- One of four uprights that join a machine's welded base to its top plate, 704 mm above. Heights are from the foot.
- It stands on a rail 25.4 mm wide and is welded at both ends. At its head, a 25.4 mm square tube joins its front face. The top plate stops 8 mm short of its rear face.
- Rear face, on the centreline: M6 screws for two steering brackets at 31.4, 57.4, 649.4 and 675.4 mm; one M5 panel screw at 343.4 mm.
- Left face, on the centreline: M5 studs for a plastic shell at 103.4 and 691.4 mm; M6 studs of rubber mounts for the electronics at 273.4 and 613.4 mm.
- The boom pulls the top plate forward; this post's share is up to 600 N.
- Outdoors, splashed with concrete and hosed.
- Yearly need: 40.

With both ends welded, the post bends in an S, so the moment at each end is 600 N x 0.352 m = 211 N m. Square tube of 25.4 x 3.175 mm has a section modulus near 1,680 mm³ and sees about 126 MPa at its ends, and about 155 MPa at the bracket holes near them. S235 yields at 235 MPa, so the size that matches the rail is enough.

Nine threads are needed, and the wall would give an M6 screw only three turns. Each place therefore gets a hole for a rivet nut: 9 mm for M6, 7 mm for M5. A small countersink at each lets brackets and standoffs sit flat. The holes on the two faces are at different heights, so the nuts don't meet inside the tube.

The post is sawn square and drilled in a jig, which keeps the bracket holes in line with the opposite post.

Water can get into the post: behind the top plate's edge a gap of 4.8 mm opens into the tube, while the rail closes its foot. Undrained, the tube could hold a quarter of a litre and rust from within. A 6 mm hole on the left face's centreline, 8 mm above the foot, lets the water out. The hole's lower edge is 5 mm up, to clear the weld, so at most 2 ml stays behind to dry out. The boom bends the post forward, which hardly stresses this centreline, so the stresses above still hold.

The part in CadQuery (millimetres):

```python
"""Left rear post."""

import cadquery as cq

T2 = 1.9
T5 = 4.76
T10 = 9.53
TUBE, TUBE_WALL, TUBE_R, RAIL_H = 25.4, 3.175, 4.8, 50.8
RIVET_NUT = {5: 7, 6: 9}  # hole
BOTTOM = 518
TOP = 1295
RECESS = 3
FLOOR = BOTTOM + RECESS
DECK = FLOOR + T5
RAIL_TOP = DECK + RAIL_H
ROOF = TOP - RECESS - T2
POST_TOP = ROOF - T10
REAR_SCREW_Z = 920
SHELL_Z, BUFFER_Z = (680, 1268), (850, 1190)
BRACKET_Z = (660, 1278)
BRACKET_SCREWS = (26, 52)


def rivet_holes(post, size, face, heights):
    """Holes in a tube's wall for flush rivet nuts."""
    hole = RIVET_NUT[size]
    return (
        post.copyWorkplane(face)
        .pushPoints([(z - RAIL_TOP, 0) for z in heights])
        .cskHole(hole, hole + 1, 90, depth=TUBE_WALL)
    )


def box_tube(w, h, length, r=TUBE_R):
    """Welded steel tube has round corners."""
    bore = (
        cq.Workplane("XY")
        .rect(w - 2 * TUBE_WALL, h - 2 * TUBE_WALL)
        .extrude(length)
        .edges("|Z")
        .fillet(r - TUBE_WALL)
    )
    return cq.Workplane("XY").rect(w, h).extrude(length).edges("|Z").fillet(r).cut(bore)


BRACKET_HOLES = [z - s for z in BRACKET_Z for s in BRACKET_SCREWS]

# the post's outer faces, with local x up the post
REAR = cq.Workplane("ZY", origin=(-TUBE / 2, 0, 0))
LEFT = cq.Workplane("ZX", origin=(0, TUBE / 2, 0))

tube = box_tube(TUBE, TUBE, POST_TOP - RAIL_TOP)

# the tubes' walls are too thin to tap
tube = rivet_holes(tube, 6, REAR, BRACKET_HOLES)
tube = rivet_holes(tube, 5, REAR, [REAR_SCREW_Z])
tube = rivet_holes(tube, 5, LEFT, SHELL_Z)
tube = rivet_holes(tube, 6, LEFT, BUFFER_Z)

# drain, just clear of the weld at the foot
tube = tube.copyWorkplane(LEFT).pushPoints([(8, 0)]).hole(6, TUBE_WALL)

result = tube
```
